We want a hollow shaft for the motor in a robot's wrist joint. Positions are in mm from its rear end.

| Neighbour | Bore | From–to |
|---|---|---|
| Encoder ring | 16 | 0–4 |
| Brake hub, with a flat 7.3 from the axis | 16 | 5–15 |
| Rear bearing 6803 | 17 | 21.3–26.3 |
| Rotor | 26 | 27.8–39.8 |
| Front bearing 6803 | 17 | 42.3–47.3 |
| Seal lip | 16 | 48.3–51.3 |
| Wave generator, with a flat 6.3 from the axis | 14 | 51.9–57.3 |

A 14 mm circlip holds the wave generator; encoder ring, brake hub and rotor are bonded on. A tube of 9.95 mm, which turns a hundred times slower, runs through the shaft and is guided at the rear by a bush, 12 mm outside and 8 long. Nothing may reach past 68.

Peak torque is about 0.5 N m at up to 3000 rpm; the brake holds 0.3 N m. Grease at the front end only. 600 a year.

Torque hardly matters here. Even at the circlip's groove, 13.4 mm outside and 11 inside, 0.5 N m gives about 2 MPa. What counts is that every neighbour slides on from its own end and stops at the right place.

So the shaft steps down from a 29 mm shoulder, against which the rotor is pushed from the rear. Collars of 19.4 mm stop both bearings, whose seats are 17.01 mm for a light press. The seal's land is only 16 mm, so the front bearing passes over it without a scratch. Short tapers lead the bearings and the seal's lip on.

The lip's taper starts only at 51.3, where the seal's place ends, and falls to 15.4 mm at 51.9. If it started at 50.7, the last 0.6 mm of that place would lack its full land and be down to 15.4 mm at 51.3. A lip that faces the grease can run just there and leak. So short a taper can't open the lip all the way from the 14 mm nose, so the seal goes on over a tapered sleeve there, which also keeps the lip off the circlip's groove.

Flats 0.7 mm deep drive brake hub and wave generator, which saves keyways in a thin wall. The bore is 11 mm, opened to 12 for the bush's 8 mm.

I take C45, turned from bar in two grips, with reamed bore. The seal's land is then induction hardened to at least 45 HRC and plunge ground, since a turned one is soft and its fine grooves pump grease past the lip. The bearing seats are ground too, and blackening comes last. The shaft is 60.7 mm long, with 2.3 mm of steel beyond the circlip's groove.

The part in CadQuery (millimetres):

```python
"""Small motor shaft. z runs toward the front; the rear end, from which the brief measures, lies at z = -41.3, and z = 0 is the axis of a side port in the joint's housing."""

import cadquery as cq

HUB_PLAY = 0.03
SEAT = 0.01
FLAT = 0.7
HALL_BOARD = 2.5
HUB_L = 10
SEAT_T = 4

# A joint's sizes. z runs from the axis of the side port toward the output, x out of the port.
seam = 56
# the inside of the joint
m = 3
roller_w = 10
spline_w, cup_depth = 6, 19
clip_t, groove_d = 1, 13.4
ball_d, ball_w = 17, 5
seal_w, tube_d = 3, 10
stack, coil, rotor_bore = 8, 4, 26
brake_l = 12

clamp_top = seam - 2 - m
roller_top = clamp_top - m
roller_low = roller_top - roller_w
cup_face = roller_low - m
spline_top = cup_face - cup_depth
bulkhead = spline_top - spline_w
front_top = bulkhead - seal_w - 1
rotor_top = front_top - ball_w - 2.5
stack_top = rotor_top - 2
rotor_low = stack_top - stack - 2
rear_top = rotor_low - 1.5
case_end = stack_top - stack - coil - HALL_BOARD - 2.3
brake_top = case_end - SEAT_T
brake_low = brake_top - brake_l
shaft_end = brake_low - 5
hub_d = ball_d - 1
nose_d = ball_d - 3
shaft_nose = spline_top + 3.4
groove_w = clip_t + 0.1


def stepped(start, outside, inside, edge):
    """Half section of a turned piece from z = start upward; outside and inside are steps (diameter, up to z). Outer corners get a lead-in."""
    def side(steps):
        lows = [start] + [z for _, z in steps]
        return [cq.Vector(d / 2, z) for (d, high), low in zip(steps, lows) for z in (low, high)]
    ring = side(outside) + side(inside)[::-1]
    points = []
    for a, b, c in zip(ring[-1:] + ring[:-1], ring, ring[1:] + ring[:1]):
        if min((a - b).Length, (c - b).Length) > 2.2 * edge and (b - a).cross(c - b).z > 0:
            points += [b + (a - b).normalized() * edge, b + (c - b).normalized() * edge]
        else:
            points.append(b)
    return cq.Workplane("XZ").polyline([(p.x, p.y) for p in points]).close()


# The seal's land is smaller than the front bearing, which passes it without touching.
collar, seat, rear, front = ball_d + 2.4, ball_d + SEAT, brake_low + HUB_L, bulkhead + 0.6
outside = [
    (hub_d - HUB_PLAY, rear),
    (seat, rear_top),
    (collar, rotor_low),
    (rotor_bore - HUB_PLAY, rotor_top),
    (rotor_bore + 3, rotor_top + 1.5),
    (collar, front_top - ball_w),
    (seat, front_top + 1),
    (hub_d, front),
    (nose_d - HUB_PLAY, shaft_nose),
]
inside = [(tube_d + 2, shaft_end + 8), (tube_d + 1, shaft_nose)]
shaft = stepped(shaft_end, outside, inside, edge=0.3).revolve(360, (0, 0, 0), (0, 1, 0))

# tapers lead the bearings and the seal's lip on; the lip's starts where the seal ends
for d, end, under, run in (
    (seat, rear, 0.2, 1.2),
    (seat, front_top + 1, (seat - hub_d) / 2, -1),
    (hub_d, front, 0.3, -0.6),
):
    taper = (
        cq.Workplane("XZ")
        .polyline([(d / 2 - under, end), (d / 2 + under, end), (d / 2 + under, end + 2 * run)])
        .close()
        .revolve(360, (0, 0, 0), (0, 1, 0))
    )
    shaft = shaft.cut(taper)

groove = (
    cq.Workplane("XY", origin=(0, 0, spline_top))
    .circle(ball_d / 2)
    .circle(groove_d / 2)
    .extrude(groove_w)
)
shaft = shaft.cut(groove)

# Diameter, from and to, of the flats that drive the brake's disc and the wave generator.
for d, low, high in (
    (hub_d, shaft_end, brake_low + HUB_L - 0.5),
    (nose_d, bulkhead + 1.6, shaft_nose),
):
    flat = (
        cq.Workplane("XY")
        .box(FLAT + 0.3, 10, high - low, centered=(False, True, False))
        .translate((d / 2 - FLAT, 0, low))
    )
    shaft = shaft.cut(flat)

result = shaft
```
